- The sliding beam of a cantilever axis; 400 a year, dry halls.
- Datum: centre plane; heights from the fixed head's lower face; lengths from the beam's middle, rearward positive.
- The head surrounds it: sides 54.6 apart, floor at 15, web at 63.
- Two 6 mm hardened rods, axes at ±20, height 56. Grooved 24 mm rollers between them press outward, touching each rod up to 35° above and below the horizontal. Roller bolts reach down to 46.5.
- A 13 mm box spanner must reach two of them from below, at 6 to the right, -86.6 and 38.6 along.
- End plates stand 562 apart and take 4 of each end in a socket; four M5 at ±22.5, heights 22.5 and 47.5.
- Two switch flags, held at ±10.5 underneath, adjustable lengthwise.
- Load: 45 N m pitch, 50 N m yaw.

The section is the same from end to end, and 230 m a year should repay a die, so it is extruded 6063-T6. Length is 562 + 2 x 4 = 570 mm.

The rollers need an open channel, but an open section twists easily. A closed box therefore lies beneath it. The channel is 37.2 mm wide, and its floor, at 45.5, clears the roller bolts by 1 mm. Most inner walls are 2.3 mm.

The rod seats are milled for straightness. The lips leave the die open, so the rods drop in. They are then rolled over to 105°, and the aluminium wraps about 223° of each rod. The rollers' side stays free, and no screws are needed.

At 53 mm wide the beam clears the head by 0.8 mm a side. T-slots underneath let the flags slide, and two more run along the flanks. The M5 holes start as extruded ports, tapped 14 mm deep. Two 20 mm holes pass the spanner.

The model, in CadQuery:

```python
"""Boom. The rods are laid into milled seats; a pair of rolls closes the lips over them, while a gauge roll holds them home."""

import cadquery as cq
from math import cos, radians, sin, sqrt

PITCH = {3: 0.5, 4: 0.7, 5: 0.8, 6: 1.0}
HEAD_FRONT = -50
HEAD_L = 200
HEAD_Y = HEAD_FRONT + HEAD_L / 2  # the middle of the guide
COVER_T = 1.5
BUFFER_H = 7.5
BUFFER_PROUD = BUFFER_H - COVER_T
STROKE, OVERRUN = 300, 25  # between the limit switches, and from each of them on to the buffers
TOOL_Y = -235
BOOM_W, BOOM_BOTTOM, BOOM_R = 53, 17, 3
BOOM_Z, BOOM_SCREWS = 35, (45, 25)
ROD_D, ROD_X, ROD_Z = 6, 20, 56
LIP_R, LIP_BLEND = 4.2, 30  # the shoulder runs into the rod's seat at this angle
LIP_END = 105  # the lip is rolled over the rod up to this angle
BOOM_SHOULDER = ROD_Z + (LIP_R - (BOOM_W / 2 - ROD_X) * cos(radians(LIP_BLEND))) / sin(radians(LIP_BLEND))
CHANNEL_W, CHANNEL_FLOOR, BOOM_WALL = 37.2, 45.5, 2.3
CHANNEL_R = 1
SLOT_NECK, SLOT_LIP, SLOT_W, SLOT_H, SLOT_X = 5.2, 1.8, 8.5, 3.5, 10.5  # T-slots for M4 slot nuts
BOOM_TAP = 14
SPANNER_HOLE = 20  # two, through the boom; a 13 mm box spanner reaches the eccentrics from below
PLATE_T = 28
SOCKET_DEPTH = 4
TRAVEL = STROKE + 2 * OVERRUN
FREE_L = TRAVEL + HEAD_L + 2 * BUFFER_PROUD  # between the plates
BOOM_L = FREE_L + 2 * SOCKET_DEPTH
OVERALL_L = FREE_L + 2 * PLATE_T
BOOM_Y = TOOL_Y + OVERALL_L / 2
ROLLER_TO_ROD = 14
ROLLER_X = ROD_X - ROLLER_TO_ROD
ECCENTRIC_SPAN = 126
ECCENTRIC = 0.4
SIDES = (-1, 1)


def section(y=BOOM_L / 2):
    """An upright workplane across the boom, facing the front."""
    return cq.Workplane("XZ", origin=(0, y, 0))


def pair(u, *heights):
    return [(side * u, v) for v in heights for side in SIDES]


def core(d):
    return d - PITCH[d]


def mirrored(*points):
    """An outline that is symmetric about its upright axis, from its right half."""
    return [*points, *[(-u, v) for u, v in reversed(points)]]


BOOM_PORTS = pair(BOOM_SCREWS[0] / 2, BOOM_Z - BOOM_SCREWS[1] / 2, BOOM_Z + BOOM_SCREWS[1] / 2)
ECCENTRIC_ROLLERS = [(ROLLER_X, HEAD_Y + side * ECCENTRIC_SPAN / 2) for side in SIDES]
BUSH_SPOTS = [(x, y - side * ECCENTRIC) for side, (x, y) in zip(SIDES, ECCENTRIC_ROLLERS)]
SPANNER_SPOTS = [(x, y - BOOM_Y) for x, y in BUSH_SPOTS]


def round_rod(r, angle):
    """A point at radius r from the right rod's axis."""
    return (ROD_X + r * cos(radians(angle)), ROD_Z + r * sin(radians(angle)))


half, wall, seat = BOOM_W / 2, CHANNEL_W / 2, ROD_D / 2
slot_roof = BOOM_BOTTOM + SLOT_LIP + SLOT_H + BOOM_WALL
rib = SLOT_X - SLOT_W / 2 - BOOM_WALL

# An open channel for the rollers, with the rod seats and their rolled lips
boom = (
    section()
    .moveTo(0, BOOM_BOTTOM)
    .lineTo(half - BOOM_R, BOOM_BOTTOM)
    .tangentArcPoint((half, BOOM_BOTTOM + BOOM_R), relative=False)
    .lineTo(half, BOOM_SHOULDER)
    .lineTo(*round_rod(LIP_R, LIP_BLEND))
    .threePointArc(round_rod(LIP_R, (LIP_BLEND + LIP_END) / 2), round_rod(LIP_R, LIP_END))
    .lineTo(*round_rod(seat, LIP_END))
    .threePointArc(round_rod(seat, 0), (wall, ROD_Z - sqrt(seat**2 - (ROD_X - wall) ** 2)))
    .lineTo(wall, CHANNEL_FLOOR + CHANNEL_R)
    .tangentArcPoint((wall - CHANNEL_R, CHANNEL_FLOOR), relative=False)
    .lineTo(0, CHANNEL_FLOOR)
    .mirrorY()
    .extrude(BOOM_L)
)

# The closed box below it
chamber = (
    section()
    .polyline(mirrored(
        (rib, BOOM_BOTTOM + BOOM_WALL),
        (rib, slot_roof),
        (wall, slot_roof),
        (wall, CHANNEL_FLOOR - BOOM_WALL),
    ))
    .close()
    .extrude(BOOM_L)
    .edges("|Y")
    .fillet(2)
)
boom = boom.cut(chamber)

# Screw ports, tapped at both ends
boom = (
    boom
    .cut(section().pushPoints(BOOM_PORTS).circle(core(5) / 2).extrude(BOOM_L))
    .cut(section(-BOOM_L / 2).pushPoints(BOOM_PORTS).circle(5 / 2).extrude(-BOOM_TAP))
    .cut(section(BOOM_L / 2).pushPoints(BOOM_PORTS).circle(5 / 2).extrude(BOOM_TAP))
)

# Four T-slots, two in the bottom and one in each side
slot = (
    section()
    .center(0, SLOT_LIP + SLOT_H / 2)
    .rect(SLOT_W, SLOT_H)
    .extrude(BOOM_L)
    .edges("|Y")
    .fillet(0.4)
    .union(section().rect(SLOT_NECK, 2 * SLOT_LIP).extrude(BOOM_L))
)
for side in SIDES:
    boom = boom.cut(slot.translate((side * SLOT_X, 0, BOOM_BOTTOM)))
    boom = boom.cut(slot.rotate((0, 0, 0), (0, 1, 0), -90 * side).translate((side * half, 0, BOOM_Z)))

# Spanner holes
boom = boom.cut(
    cq.Workplane("XY", origin=(0, 0, CHANNEL_FLOOR))
    .pushPoints(SPANNER_SPOTS)
    .circle(SPANNER_HOLE / 2)
    .extrude(BOOM_BOTTOM - CHANNEL_FLOOR)
)

result = boom
```
